- Holds a servo motor's stator between two end shields and gives most of 350 W to still air of 40 °C; coolant splash.
- Datum: shaft axis and front end face, z = 0. The rear shield meets the housing at z = 265.
- Stator: steel, diameter 165.25, z = 43 to 203, inserted from the front. It must not slip under 52 Nm at 120 °C. A 6 mm pin enters from below at z = 123.
- Shield spigots, 8 long: 165 in front, 162 behind. At each end four M6 screws at x = ±57.5, y = ±78, and a 4 mm dowel at (44, -77).
- Power elbow on top: foot 38 square, centre z = 238, leads through 24 mm, M3 screws at ±14.7; the rear two lean outward 15° and enter at ±13.3.
- M5 earth stud below, z = 244. Two M6 lifting eyes. Riveted rating plate, 40 x 76.
- Four M12 mounting bolts at x, y = ±76 have their heads behind the front shield's flange, beside the housing's corners.
- Room: 215 mm square. Light enough for hand mounting.
- 3,000 a year.

The section is the same from end to end, so I extrude it in 6063-T6 and saw it to 265 mm. Aluminium carries the heat outward and keeps the mass near 6.8 kg.

The profile is 189 mm across its flats. Six grooves in each face, 9 to 12 mm deep, add surface; at least 8 mm of metal stays between them and the bore. The middle of each face is left flat, which seats the elbow and the rating plate. The corners are cut back to ledges, which leaves room for the mounting bolts, and two of these take the lifting eyes. Their collar, 20 mm across, needs 10 mm of flat beside the hole's axis, and toward the bore the plain ledge gives only 7.4 mm before it curves up; so each seat has a spot face of 22 mm, sunk 0.2 mm into the ledge to clean up all round. Their ring, 36 mm across, sweeps 18 mm from the hole's axis, and the plain wall beside the ledge stands at 17.5 mm; so the wall is milled back to a radius of 18.5 mm round that axis. The cut is 1 mm deep at most and 12 mm long, clears the ring by 0.5 mm and leaves the outermost fin 1.5 mm thick there.

The bore is 165 mm down to z = 203 and 162 mm behind. The step of 1.5 mm is the stator's stop. Both diameters are bored in one chucking, so stator and shields share an axis. The stator is 0.25 mm larger than its bore: heated to 160 °C, the housing opens by 0.54 mm and takes it, and 0.06 mm of grip remains at 120 °C.

The part in CadQuery (millimetres):

```python
"""Housing: z = 0 is its front end face, Z points to the rear and Y upward.

Stations (..._AT, ..._END) count from the motor's mounting face, which lies FLANGE_T in front of z = 0.
"""

import math
import cadquery as cq

LEAD = 0.6  # lead-in chamfers
PITCH = {2.5: 0.45, 3: 0.5, 4: 0.7, 5: 0.8, 6: 1, 8: 1.25, 10: 1.5}
CORE_DRILL = {2.5: 2.05, 3: 2.5, 4: 3.3, 5: 4.2, 6: 5, 8: 6.8, 10: 8.5}
DRILL_POINT = 140
FLANGE_T = 17
TIE_X, TIE_Y = 57.5, 78
TIE_SCREWS = [(sx * TIE_X, sy * TIE_Y) for sy in (1, -1) for sx in (1, -1)]
DOWEL_D = 4
DOWEL_IN = 6
DOWEL_SPOT = (44, -77)
BODY, BODY_END = 189, 282
BODY_L = BODY_END - FLANGE_T
FIN_REACH, CORNER_FACET = 63.5, 8
GROOVES = ((36, 41.5, 12), (46.5, 52, 9), (55, 61, 9))  # from, to, depth
FIN_TIP_R, GROOVE_ROOT_R, FACET_R = 0.8, 2.5, 5
REAR_BORE = 162
TIE_THREAD = 14
EYE_X, EYE_IN, EYE_THREAD = 81, 63, 14  # M6 for two lifting eyes DIN 580, diagonally in the upper channels; the eyes come out once the motor is mounted
EYE_SEAT = (22, 0.2)  # spot face for an eye's collar of 20: diameter, depth in the ledge
EYE_SWING = (37, 11)  # room to screw in an eye's ring of 36: diameter, start above the ledge
EARTH_AT = 261
PLATE_AT = 71
PLATE_SHIFT = 8
PLATE_RIVETS = 70
RIVET_D = 2
RIVET_HOLE_DEPTH = 6
STATOR_D = 165
STACK_L = 160
STACK_AT = 60
STACK_END, STACK_MIDDLE = STACK_AT + STACK_L, STACK_AT + STACK_L / 2
STATOR_PIN = (6, 14)
ELBOW_AT = 255
SCREW_LEAN, LEAN_SEAT = 15, 5.2  # the elbow's arm overhangs its two rear screws; they lean outward, so that a straight driver passes it
LEAD_HOLE = 24
ELBOW_THREAD = 8
POWER_HOLES = 29.4


def tan(degrees):
    return math.tan(math.radians(degrees))


def polar(radius, degrees):
    return radius * math.cos(math.radians(degrees)), radius * math.sin(math.radians(degrees))


def turned_by(point, degrees):
    x, y = polar(1, degrees)
    return (point[0] * x - point[1] * y, point[0] * y + point[1] * x, *point[2:])


AXES = (0, 90, 180, 270)


def revolved(points):
    """Half a section through the axis, revolved about Z."""
    return cq.Workplane("XZ").polyline(points).close().revolve(360, (0, 0, 0), (0, 1, 0))


def drill_depth(size, thread):
    return thread + 2 * PITCH[size]


def blind(diameter, depth):
    """The outline that a drill leaves under z = 0."""
    return [(diameter / 2, -depth), (0, -depth - diameter / 2 / tan(DRILL_POINT / 2))]


def drilled(diameter, depth):
    return revolved([(0, 1), (diameter / 2, 1), *blind(diameter, depth)])


def tapped(size, thread):
    """A tapped hole under z = 0, with the core drill's hole beyond its thread."""
    core = CORE_DRILL[size]
    return revolved([(0, 1), (size / 2, 1), (size / 2, -thread), (core / 2, -thread), *blind(core, drill_depth(size, thread))])


def on_face(points, z, front=False):
    """Places on a face square to the axis, each looking out of the metal."""
    return [cq.Location((x, y, z), (180 if front else 0, 0, 0)) for x, y in points]


def cut_at(body, tool, places):
    for place in places:
        body = body.cut(cq.Workplane(obj=tool.val().moved(place)))
    return body


def housing_outline():
    """The extruded profile: (x, y, corner radius)."""
    half, side = BODY / 2, []
    for start, end, depth in GROOVES:
        side += [(half, start, FIN_TIP_R), (half - depth, start, GROOVE_ROOT_R), (half - depth, end, GROOVE_ROOT_R), (half, end, FIN_TIP_R)]
    side += [(half, FIN_REACH, FIN_TIP_R), (FIN_REACH + CORNER_FACET, FIN_REACH, FACET_R)]
    quarter = side + [(y, x, r) for x, y, r in side[::-1]]
    return [turned_by(p, a) for a in AXES for p in quarter]


STATOR_SHOULDER = STACK_END - FLANGE_T
HOUSING_BORE = [(STATOR_D / 2 + LEAD, 0), (STATOR_D / 2, 2 * LEAD), (STATOR_D / 2, STATOR_SHOULDER), (REAR_BORE / 2, STATOR_SHOULDER), (REAR_BORE / 2, BODY_L - 2 * LEAD), (REAR_BORE / 2 + LEAD, BODY_L)]
EYES = [(-EYE_X, EYE_IN), (EYE_X, BODY_L - EYE_IN)]
RIVETS = [(PLATE_SHIFT, PLATE_AT - FLANGE_T + side * PLATE_RIVETS / 2) for side in (-1, 1)]


def on_top(points, height):
    return [cq.Location((x, height, z), (-90, 0, 0)) for x, z in points]


UPRIGHT_FEET = [cq.Location((side * POWER_HOLES / 2, -POWER_HOLES / 2, 0)) for side in (-1, 1)]
LEANING_FEET = [
    cq.Location((side * (POWER_HOLES / 2 - LEAN_SEAT * tan(SCREW_LEAN)), POWER_HOLES / 2, 0), (0, side * SCREW_LEAN, 0))
    for side in (1, -1)
]
ELBOW_FEET = UPRIGHT_FEET + LEANING_FEET
ELBOW_PAD = cq.Location(cq.Plane((0, BODY / 2, ELBOW_AT - FLANGE_T), (-1, 0, 0), (0, 1, 0)))

# finned profile
profile = housing_outline()
housing = cq.Workplane("XY").polyline([p[:2] for p in profile]).close().extrude(BODY_L)
for radius in (FIN_TIP_R, GROOVE_ROOT_R, FACET_R):
    corners = [p[:2] for p in profile if p[2] == radius]
    housing = (
        housing.edges("|Z")
        .filter(lambda e: any(math.dist((e.Center().x, e.Center().y), c) < 1e-4 for c in corners))
        .fillet(radius)
    )

# stator bore
housing = housing.cut(revolved([(0, 0), *HOUSING_BORE, (0, BODY_L)]))

# tie screws and dowels in both end faces
housing = cut_at(housing, tapped(6, TIE_THREAD), on_face(TIE_SCREWS, 0, front=True) + on_face(TIE_SCREWS, BODY_L))
dowel_hole = revolved([(0, 1), (DOWEL_D / 2, 1), (DOWEL_D / 2, -DOWEL_IN - 2), *blind(DOWEL_D - 0.2, DOWEL_IN + 2)])
housing = cut_at(housing, dowel_hole, on_face([DOWEL_SPOT], 0, front=True) + on_face([DOWEL_SPOT], BODY_L))

# elbow: lead hole and screws
housing = housing.cut(
    cq.Workplane("XZ", origin=(0, BODY / 2, ELBOW_AT - FLANGE_T)).circle(LEAD_HOLE / 2).extrude(BODY / 4)
)
housing = cut_at(housing, tapped(3, ELBOW_THREAD), [ELBOW_PAD * foot for foot in ELBOW_FEET])

# name plate
housing = cut_at(housing, drilled(RIVET_D, RIVET_HOLE_DEPTH), on_top(RIVETS, BODY / 2))

# lifting eyes
housing = cut_at(housing, tapped(6, EYE_THREAD), on_top(EYES, FIN_REACH))
for diameter, height in ((EYE_SEAT[0], FIN_REACH - EYE_SEAT[1]), (EYE_SWING[0], FIN_REACH + EYE_SWING[1])):
    housing = housing.cut(
        cq.Workplane("XZ", origin=(0, height, 0)).pushPoints(EYES).circle(diameter / 2).extrude(-BODY / 4)
    )

# stator pin and earth screw, through the underside
for diameter, station in ((STATOR_PIN[0], STACK_MIDDLE), (5, EARTH_AT)):
    housing = housing.cut(
        cq.Workplane("XZ", origin=(0, 0, station - FLANGE_T)).circle(diameter / 2).extrude(BODY)
    )

result = housing
```
